Upper half of a docking mains supply, with its controls. Datum: x from the middle, y back from the nose, z from the bay floor; mm.

- The lower half meets it at z 13, 38.5 x 101.3, with a side lip 0.9 thick, 1.5 high. Four 2.5 mm screws at x ±12, y 20.3 and 61.3 leave pillars at z 15 and end at z 20.5.
- The bay is 43.7 wide. Wall ribs at y 29.3, undersides z 15.7, must hold the supply down.
- The tank's lid covers the nose to y 11.3 and dips to z 26.
- Control board: top face z 20.6, 2.2 x 6.5 screws from below at (0, 20.8) and (0, 61.3).
- Round keys, 8.3: (±6.3, 69.8), (-6.3, 27.6). Oval key, 15.5 x 7.5: (6.3, 48.6). Display, 21 x 7.6, under a 24 x 10.6 x 0.75 pane: (0, 85.8).
- Lamps, 3: (-6.3, 39.5 to 57.8 by 6.1), (6.3, 27.6).
- Overlay and tape: 34 x 78 x 0.25, centred at y 57.8.
- Pins, 2.5, at x ±8, and the rear inlet, 22 x 11.6, cross the seam. A shutter spring, 3.5 across, pushes up at (0, 5.9).
- Live inside: V-0. 2,000 yearly.

Rails along both sides do the holding down. They measure 43.3 mm across, 0.2 mm clear of each bay wall, and their tops pass 0.2 mm under the ribs. Their front ends taper to find the way in. The nose is only 24 mm high, so the lid's dip clears it by 2 mm; behind it the top steps up to 28 mm.

The control board seats on two bosses and four ribs under the ceiling. Keys and board are thus located by one piece, and the case seam adds no error to the key height. Four pillars reach down to z 15, and each takes 5.5 mm of screw.

Key holes have 0.2 mm of clearance all round, with a shallow relief below for the key's flange and above for the film to flex. The overlay lies in a recess 0.25 mm deep, flush with the top.

It is moulded in V-0 PC-ABS with 2 mm walls, parted at the seam.

CAD program (FreeCAD, mm):

```python
"""Supply cover; x from the middle, y from 30.3 behind the nose, z from the bay floor.

Only BAY_Z and HOLD_Z are heights above the tank's underside.
"""

import math

import FreeCAD as App
import Part
from FreeCAD import Vector

DRAFT, RIB_DRAFT = 1, 0.6
SIDES = (-1, 1)
BAY_Z = 24
FILM_T = 0.125
HOLD_Z = 39.7  # the ribs end here and hold the supply's rails down
PIN_X = 8
SUPPLY_W, SUPPLY_H, NOSE, REAR, SHELL = 38.5, 28, -30.3, 71, 2
NOSE_H, STEP_FOOT, STEP_TOP, EDGE_R, INNER_R = 24, -19, -16.5, 1.2, 0.5
SEAM_Z, LIP_T, LIP_H = 13, 0.9, 1.5  # pins and inlet lie on the seam
RAIL_W, RAIL_H, RAIL_Y, RAIL_LEAD = 43.3, HOLD_Z - BAY_Z - SEAM_Z - 0.2, (-27, 46), 8
PORT_D, PORT_MOUTH = 3.2, 5.2
SPRING_D = 3.5
SPRING_Y = -24.4
BOARD_T = 1.6
POWER_Z = 9.4
BOARD_GAP = 8
CONTROL_Z = POWER_Z + BOARD_T + BOARD_GAP
CONTROL_SCREWS = [(0, -9.5), (0, 31)]
BOSS_D = 4.8
BOSS_PILOT = 1.8
PILLAR_X, PILLAR_Y, PILLAR_D = 12, (-10, 31), 5.6
PILLAR_Z = 15  # the pillars that sheathe the case screws meet midway between the boards, 7 of creepage from live copper
SCREWS = [(s * PILLAR_X, y) for y in PILLAR_Y for s in SIDES]
SCREW_PILOT = 2.1
INLET_W = 22
INLET_H = 11.6
OVERLAY_W, OVERLAY_L, OVERLAY_Y, TAPE_Z = 34, 78, 27.5, SUPPLY_H - 2 * FILM_T
LCD_Y, WINDOW_L, WINDOW_W = 55.5, 21, 7.6
PANE_L, PANE_W, PANE_T = 24, 10.6, 0.75
KEY_X = 6.3
KEY_D = 8.3
OVAL_L = 15.5
OVAL_W = 7.5
TIME_Y, RUN_Y = 39.5, -2.7
ROUND_KEYS, OVAL_KEY = [(-KEY_X, TIME_Y), (KEY_X, TIME_Y), (-KEY_X, RUN_Y)], (KEY_X, 18.3)
VOLT_LEDS, RUN_LED = [(-KEY_X, 27.5 - 6.1 * i) for i in range(4)], (KEY_X, RUN_Y)
KEYS, LEDS = [*ROUND_KEYS, OVAL_KEY], [*VOLT_LEDS, RUN_LED]
PARTS_Z = CONTROL_Z + BOARD_T
RELIEF_W, RELIEF_H = 1.5, 0.3


def taper(z0, z1, angle):
    """How far a drafted side leans in between z0 and z1."""
    return abs(z1 - z0) * math.tan(math.radians(angle))


def drafted(points, z0, z1, angle=DRAFT):
    """A convex plan of (x, y) points, counterclockwise, extruded from z0 to z1, narrowing on the way."""
    d = taper(z0, z1, angle)
    start = [Vector(x, y, z0) for x, y in points]
    end = []
    for i, p in enumerate(start):
        a = (p - start[i - 1]).normalize()
        b = (start[(i + 1) % len(start)] - p).normalize()
        n, m = Vector(-a.y, a.x, 0), Vector(-b.y, b.x, 0)
        end.append(p + (n + m) * (d / (1 + n.dot(m))) + Vector(0, 0, z1 - z0))
    return Part.makeLoft([Part.makePolygon(w + w[:1]) for w in (start, end)], True, True)


def block(x0, x1, y0, y1, z0, z1, angle=DRAFT):
    """A drafted block, its plan given at z0."""
    return drafted([(x0, y0), (x1, y0), (x1, y1), (x0, y1)], z0, z1, angle)


def rounds(places, d, z0, z1, angle):
    """Upright bosses, pins or holes, d across at z0."""
    end_r = d / 2 - taper(z0, z1, angle)
    up = Vector(0, 0, 1 if z1 > z0 else -1)
    return [Part.makeCone(d / 2, end_r, abs(z1 - z0), Vector(x, y, z0), up) for x, y in places]


def across(points, x0, x1):
    """A side profile of (y, z) points, extruded from x0 to x1."""
    side = Part.makePolygon([Vector(x0, y, z) for y, z in points + points[:1]])
    return Part.Face(side).extrude(Vector(x1 - x0, 0, 0))


def rounded_outline(x0, x1, y0, y1, z, r):
    """A rounded rectangle at height z."""
    centres = [(x1 - r, y1 - r), (x0 + r, y1 - r), (x0 + r, y0 + r), (x1 - r, y0 + r)]
    arcs = [
        Part.makeCircle(r, Vector(x, y, z), Vector(0, 0, 1), 90 * i, 90 * i + 90)
        for i, (x, y) in enumerate(centres)
    ]
    edges = []
    for arc, after in zip(arcs, arcs[1:] + arcs[:1]):
        edges += [arc, Part.makeLine(arc.valueAt(arc.LastParameter), after.valueAt(after.FirstParameter))]
    return Part.Wire(edges)


def slab(x, y, thickness, r):
    """A rounded rectangle of sheet, lying on z = 0."""
    plan = rounded_outline(-x / 2, x / 2, -y / 2, y / 2, 0, r)
    return Part.Face(plan).extrude(Vector(0, 0, thickness))


def shell_block(z, inset):
    """The supply's outline, drafted from the seam to z."""
    x, y0, y1 = SUPPLY_W / 2 - inset, NOSE + inset, REAR - inset
    r = max(2.5 - inset, 1)
    d = taper(SEAM_Z, z, DRAFT)
    foot = rounded_outline(-x, x, y0, y1, SEAM_Z, r)
    top = rounded_outline(-x + d, x - d, y0 + d, y1 - d, z, r - d)
    return Part.makeLoft([foot, top], True, True)


def shell_lip(grow):
    """The tongue along both sides of the seam, or its groove."""
    inner = SUPPLY_W / 2 - SHELL
    width = LIP_T + 2 * grow
    lips = []
    for s in SIDES:
        middle = s * (inner + LIP_T / 2)
        corner = Vector(middle - width / 2, NOSE + 4 - grow, SEAM_Z)
        lips.append(Part.makeBox(width, REAR - NOSE - 8 + 2 * grow, LIP_H + grow, corner))
    return lips


def shell_ports():
    along = Vector(0, 1, 0)
    ports = []
    for s in SIDES:
        pin = Part.makeCylinder(PORT_D / 2, SHELL + 0.5, Vector(s * PIN_X, NOSE, SEAM_Z), along)
        mouth = Part.makeCone(PORT_MOUTH / 2, PORT_D / 2, 1, Vector(s * PIN_X, NOSE - 0.1, SEAM_Z), along)
        ports.append(pin.fuse(mouth))
    inlet = slab(INLET_W + 0.2, INLET_H + 0.2, SHELL + 0.5, 2)
    inlet.rotate(Vector(0, 0, 0), Vector(1, 0, 0), -90)
    inlet.translate(Vector(0, REAR - SHELL - 0.5, SEAM_Z))
    return ports + [inlet]


def cover_form(inset):
    """The cover's outside, or the room in it."""
    top, low, back = SUPPLY_H - inset, NOSE_H - inset, inset / 2
    step = across([(NOSE, low), (STEP_FOOT + back, low), (STEP_TOP + back, top), (NOSE, top)], -SUPPLY_W, SUPPLY_W)
    form = shell_block(top, inset).cut(step)
    edges = [e for e in form.Edges if low - 0.1 < e.CenterOfMass.z < top + 0.1]
    return form.makeFillet(INNER_R if inset else EDGE_R, edges)


def supply_rails():
    """Run along the bay's walls, and under its ribs before ramps on the bay's floor lift the shutter that closes the pin holes."""
    front, rear = RAIL_Y
    half = [(SUPPLY_W / 2 - 1, front), (RAIL_W / 2, front + RAIL_LEAD / 2), (RAIL_W / 2, rear)]
    rails = drafted(half + [(-x, y) for x, y in half[::-1]], SEAM_Z, SEAM_Z + RAIL_H)
    ramp = [(front, SEAM_Z + 0.5), (front + RAIL_LEAD, SEAM_Z + RAIL_H), (front, SEAM_Z + RAIL_H)]
    return rails.cut(across(ramp, -RAIL_W, RAIL_W))


def key_plan(place, z, oval, grow=0):
    centre = Vector(*place, z)
    if oval:
        edge = Part.Ellipse(centre, OVAL_L / 2 + grow, OVAL_W / 2 + grow).toShape()
    else:
        edge = Part.makeCircle(KEY_D / 2 + grow, centre)
    return Part.Face(Part.Wire([edge]))


ceiling = SUPPLY_H - SHELL
cover = cover_form(0).fuse(supply_rails()).removeSplitter()
cover = cover.cut(cover_form(SHELL))
for tool in shell_lip(0.1) + shell_ports():
    cover = cover.cut(tool)

# pillars for the case screws; ribs and bosses carry the control board
posts = rounds(SCREWS, PILLAR_D, ceiling, PILLAR_Z, RIB_DRAFT)
for x, y in SCREWS:
    posts.append(block(x - 0.6, x + 0.6, y - 4.2, y + 4.2, ceiling, PARTS_Z, RIB_DRAFT))
posts += rounds(CONTROL_SCREWS, BOSS_D, ceiling, PARTS_Z, DRAFT)
posts += rounds([(0, SPRING_Y)], SPRING_D - 0.8, NOSE_H - SHELL, NOSE_H - SHELL - 3, 15)
cover = cover.multiFuse(posts).removeSplitter()

holes = rounds(SCREWS, SCREW_PILOT, PILLAR_Z, ceiling, RIB_DRAFT)
holes += rounds(CONTROL_SCREWS, BOSS_PILOT, PARTS_Z, ceiling + 0.4, RIB_DRAFT)
holes.append(slab(OVERLAY_W + 0.4, OVERLAY_L + 0.4, 2 * FILM_T, 0.7).translated(Vector(0, OVERLAY_Y, TAPE_Z)))
holes.append(slab(PANE_L + 0.4, PANE_W + 0.4, PANE_T, 0.7).translated(Vector(0, LCD_Y, TAPE_Z - PANE_T)))
holes.append(slab(WINDOW_L, WINDOW_W, SHELL, 0.5).translated(Vector(0, LCD_Y, ceiling)))
holes += [Part.makeCylinder(1.6, SHELL, Vector(x, y, ceiling)) for x, y in LEDS]
# key holes, relieved below for the flange, and above so that the overlay can flex
for place in KEYS:
    for grow, z, depth in ((0.2, ceiling, SHELL), (RELIEF_W, ceiling, RELIEF_H), (RELIEF_W, TAPE_Z - RELIEF_H, RELIEF_H)):
        holes.append(key_plan(place, z, place == OVAL_KEY, grow).extrude(Vector(0, 0, depth)))
for hole in holes:
    cover = cover.cut(hole)

result = cover
Part.show(result)
```
